The cooling fins on a transformer tank's end wall are tall, thin and held only along their roots. Design the tie that joins their tips near the top, so that no fin can swing or be bent on its own. A separate tie does the same at the bottom.

The wall has 13 hollow fins at a pitch of 45, each 9 wide and 980 high, of 1.5 mm sheet. Their tips are flat and lie in one plane. Air has to rise freely between them.

On the road the tank sees 1 g sideways. A fin with its oil weighs about 8.5 kg; reckon that a quarter of this, 21 N, reaches the upper tie from each fin. Nothing joined to the fins' sheet may be over three times as thick as the sheet. The tank stands outdoors for decades. With two end walls on each of 300 transformers, we need 600 a year.

A straight flat bar across the tips is enough, sawn from S235 stock and welded to each fin. It needs no holes or bends.

Its length is 12 × 45 + 9 = 549 mm, from the outer side of the first fin to that of the last, so every tip is fully covered and no end sticks out.

The section is 4 × 20, with the 20 mm side upright against the tips. Strength doesn't decide it: even if all 13 fins pulled on one end, 13 × 21 = 273 N would put only 3.4 MPa in the bar. The limit is the fins' 1.5 mm sheet, which allows at most 4.5 mm beside it in a weld. The 20 mm height gives each fin a seam of that length on either side, yet covers only 2% of the fins' height, so the air gaps stay open.

The model, in build123d:

```python
"""End top tie."""

from build123d import *

FIN_PITCH = 45
FIN_T = 1.5
FIN_GAP = 6
FIN_W = FIN_GAP + 2 * FIN_T
LONG_FINS = 33
END_FINS = 13
LONG_SPAN, END_SPAN = ((n - 1) * FIN_PITCH + FIN_W for n in (LONG_FINS, END_FINS))
TIE_T = 4
TOP_TIE_H = 20
length = TIE_T
width = END_SPAN
thickness = TOP_TIE_H
holes = ()
corner = 0

with BuildPart() as p:
    with BuildSketch():
        if corner:
            RectangleRounded(length, width, corner)
        else:
            Rectangle(length, width)
        for x, y, d in holes:
            with Locations((x, y)):
                Circle(d / 2, mode=Mode.SUBTRACT)
    extrude(amount=thickness)

result = p.part
```
